- Holds an Arduino Uno R3 on a robot's tail and guards its edges.
- Datum: middle of the board's USB edge, x along the board. Board 68.6 × 53.3 × 1.6 mm; 3.2 mm holes at (14, −24.1), (66, −19.05), (66, 8.9) and (15.25, 24.1).
- A header body starts 2.3 mm from the last hole's centre, its first solder joint 3.55 mm away. The 2 × 3 programming pins have a joint nearer still, at (15.76, 20.77), 3.37 mm from that centre. Joints are 1.6 mm across and stand 1.6 mm below the board.
- USB socket and power jack sit on the board's top and overhang the datum edge.
- Support below: a flat pedestal top with pilot holes for 2.9 × 9.5 mm screws at x = 12 and 36, y = 0, and a key 14 × 4 × 1.2 mm at x = 24. The screws' heads are 2.4 mm high and need 7.5 mm of thread.
- Light handling, dry; three a year.

The fourth hole is the awkward one. A 2.5 mm screw's head has a radius of 2.4 mm and would strike the header 2.3 mm away. So three holes get screws and the fourth a 2.8 mm peg. The peg's boss is 4.6 mm across, which passes the nearest solder joint, a programming pin's, by 3.37 − 2.3 − 0.8 = 0.27 mm, and still by 0.07 mm when the board takes up the peg's 0.2 mm of play.

Bosses rising to 5.4 mm above the pedestal's top hold the board 1 mm above the pedestal screws' heads. The floor is 2 mm thick, which gives those screws their 7.5 mm of thread, and a slot in it fits over the key.

Walls of 1.6 mm stand 0.4 mm off the board and rise to 9 mm, 2 mm above its top face. The front wall stops at 6.8 mm, 0.2 mm under the overhanging sockets. All of this is one PLA print, floor down, with the bosses growing upright and no supports.

The part in build123d (millimetres):

```python
"""Board tray. The origin is on the pedestal's top, 5.4 below the board's USB edge."""

from build123d import *

FIT, LEAD_IN, BED_EDGE = 0.2, 0.3, 0.4
TAPPING_HOLE = 3.3
BOARD_PILOT = 2
KEY_LENGTH = 14
KEY_WIDTH = 4
PEDESTAL_X = -104
TRAY_SCREWS = [(-12, 0), (12, 0)]  # from the pedestal's middle
UNO_X = -80
UNO_LENGTH = 68.6
UNO_WIDTH = 53.3
BOARD = 1.6
UNO_SCREWS, UNO_PEG, UNO_HOLE = [(14, -24.1), (66, -19.05), (66, 8.9)], (15.25, 24.1), 3.2
TRAY_WALL, TRAY_FLOOR, TRAY_HEIGHT, TRAY_PLAY, TRAY_BOSS = 1.6, 2, 9, 0.4, 5.4
BOSS_D, PEG_BOSS_D = 5, 4.6  # the peg's boss passes the nearest solder joint by 0.27
UP = (Align.CENTER, Align.CENTER, Align.MIN)
AHEAD = (Align.MIN, Align.CENTER, Align.MIN)


def key_outline(x, z, play=0):
    with BuildSketch(Plane.XY.offset(z)) as key:
        with Locations((x, 0)):
            SlotOverall(KEY_LENGTH + 2 * play, KEY_WIDTH + 2 * play)
    return key.sketch


def add_rib(outline, height):
    # A low peg with a lead-in, which locates the piece above it
    rib = extrude(outline, amount=height)
    chamfer(rib.edges().group_by(Axis.Z)[-1], LEAD_IN)


middle, rim = UNO_X - PEDESTAL_X, TRAY_PLAY + TRAY_WALL
with BuildPart() as tray:
    with Locations((-rim, 0)):
        Box(UNO_LENGTH + 2 * rim, UNO_WIDTH + 2 * rim, TRAY_HEIGHT, align=AHEAD)
    chamfer(tray.edges().group_by(Axis.Z)[0], BED_EDGE)
    with Locations((-TRAY_PLAY, 0, TRAY_FLOOR)):
        Box(UNO_LENGTH + 2 * TRAY_PLAY, UNO_WIDTH + 2 * TRAY_PLAY, TRAY_HEIGHT, align=AHEAD, mode=Mode.SUBTRACT)
    chamfer(tray.faces().sort_by(Axis.Z)[-1].inner_wires()[0].edges(), LEAD_IN)
    # The front wall stops under the USB socket and the power jack.
    with Locations((0, 0, TRAY_BOSS + BOARD - 0.2)):
        Box(2 * rim, UNO_WIDTH + 2 * TRAY_PLAY, TRAY_HEIGHT, align=UP, mode=Mode.SUBTRACT)
    # Bosses on the Uno's hole pattern
    with Locations(*UNO_SCREWS):
        Cylinder(BOSS_D / 2, TRAY_BOSS, align=UP)
        Cylinder(BOARD_PILOT / 2, TRAY_BOSS, align=UP, mode=Mode.SUBTRACT)
    with Locations(UNO_PEG):
        Cylinder(PEG_BOSS_D / 2, TRAY_BOSS, align=UP)
    with BuildSketch(Plane.XY.offset(TRAY_BOSS)) as peg:
        with Locations(UNO_PEG):
            Circle(UNO_HOLE / 2 - FIT)
    add_rib(peg.sketch, BOARD + 0.6)
    extrude(key_outline(middle, 0, FIT), amount=TRAY_FLOOR, mode=Mode.SUBTRACT)
    with Locations(*[(middle + x, y) for x, y in TRAY_SCREWS]):
        Cylinder(TAPPING_HOLE / 2, TRAY_FLOOR, align=UP, mode=Mode.SUBTRACT)

result = tray.part
```
